- Closes the battery bay of a rail transfer cart and forms part of its load deck.
- Opening in the 8 mm deck: 874 x 549 mm, corner radius 5. The top must lie flush.
- Support ledges lie 8 mm below the deck's top. Measured from the opening's middle, their inner edges are at ±410.5 mm lengthwise and ±248 mm across.
- Five ribs, 8 mm thick, will be welded beneath, running the short way at 0, ±140 and ±280 mm from the middle.
- Load: 24.5 kN on a foot of 100 x 100 mm, anywhere.
- Lifted off by crane for battery service; with its ribs and the flat bars across their ends it weighs about 46 kg.
- Dusty halls, steel loads dragged across. 60 a year.

The deck fixes the thickness at 8 mm, so the ribs must give the bending strength and the plate only has to bridge the 132 mm between them. I cut it from S235 by laser, 870 x 545 mm, which leaves 2 mm all round in the opening. Each edge then laps its ledge by 24.5 mm.

Nothing may stand proud under dragged steel. Twelve M8 screws therefore sit in 90 degree countersinks, 18 mm across: four along each long edge and two along each short one. They lie 14.5 to 15 mm from the edge, over the ledges.

At 46 kg the hatch needs a hoist. Two plain 14 mm holes, 500 mm apart on the centreline, take hooks and clear the ribs at ±280 mm. The plate's local stress near its edges comes close to yield by estimate, so a test with the foot is needed.

The part in OpenSCAD (millimetres):

```openscad
// Hatch. The origin is its middle, with x lengthwise; z = 0 is the underside, which rests on the ledges, and the deck's top is at z = 8.

$fn = 96;
eps = 0.01;

DECK_CORNER = 3;
PLATE = 8; // the hatch's thickness, the same as the deck's
HATCH_W = 870;
HATCH_L = 545;
HATCH_LONG_ROW = [for (x = [-390, -130, 130, 390]) [x, 258]];
HATCH_SHORT_ROW = [for (y = [-95, 95]) [420, y]];
HATCH_SCREWS = [for (row = [HATCH_LONG_ROW, HATCH_SHORT_ROW], s = [1, -1], p = row) s * p];
HATCH_SINK = 18; // countersink for ISO 10642 M8
HOOK_HOLE = 14;
HOOK_SPAN = 500;
CLEAR = 9; // M8

// Through hole with a 90 degree countersink, its mouth at z = PLATE
module screw_hole() {
    translate([0, 0, -eps])
        cylinder(d = CLEAR, h = PLATE + 2 * eps);
    translate([0, 0, PLATE - HATCH_SINK / 2])
        cylinder(r1 = 0, r2 = HATCH_SINK / 2 + eps, h = HATCH_SINK / 2 + eps);
}

module hatch() {
    difference() {
        linear_extrude(PLATE)
            difference() {
                offset(r = DECK_CORNER)
                    square([HATCH_W - 2 * DECK_CORNER, HATCH_L - 2 * DECK_CORNER], center = true);
                for (x = [-HOOK_SPAN / 2, HOOK_SPAN / 2])
                    translate([x, 0])
                        circle(d = HOOK_HOLE);
            }
        for (p = HATCH_SCREWS)
            translate(p)
                screw_hole();
    }
}

hatch();
```
